Close the top of a round steel column, 70 mm outside with a 4 mm wall, and give a boom's fork something to stand on. The fork is two upright cheeks, each 10 mm thick and 40 mm long fore and aft, with their inner faces 53 mm apart, centred on the column. Ahead of the fork a lift actuator of 7 kN, 20 mm to the right of the column's axis, and a gas spring of 1.2 kN, 20 mm to its left, push the boom up, so the cheeks pull upward, with up to 8 kN between them, and a knock on the boom can twist the fork with 300 N m about the column's axis. No wash water may get into the column, which holds cables. One per machine makes 60 a year.

The cheeks' middles stand 31.5 mm from the axis and the column's wall 33 mm, so the pull passes almost straight from one to the other. The wall curves away under the ends of a cheek, by about 5 mm. The cheek on the actuator's side takes the most, (7 × 51.5 + 1.2 × 11.5) / 63 = 5.9 kN. Even if all of that acted at that offset, a 6 mm plate would see 5,900 × 5 / (40 × 6² / 6) = 123 MPa, and 304 yields at about 210 MPa.

So 6 mm 304 is enough for the lift, laser-cut and left flat. The twist of a knock loads the cheeks' ends harder, and is still to be tested. It is 80 mm wide, which leaves 3.5 mm outside each cheek for a weld bead. Fore and aft it is 70 mm, flush with the column. There are no holes, and a weld all round the column keeps the water out. The corners are rounded to 14 mm.

The model, in CadQuery:

```python
"""Column cap."""

import cadquery as cq

SLAB = 6

result = cq.Workplane("XY").rect(80, 70).extrude(SLAB).edges("|Z").fillet(14)
```
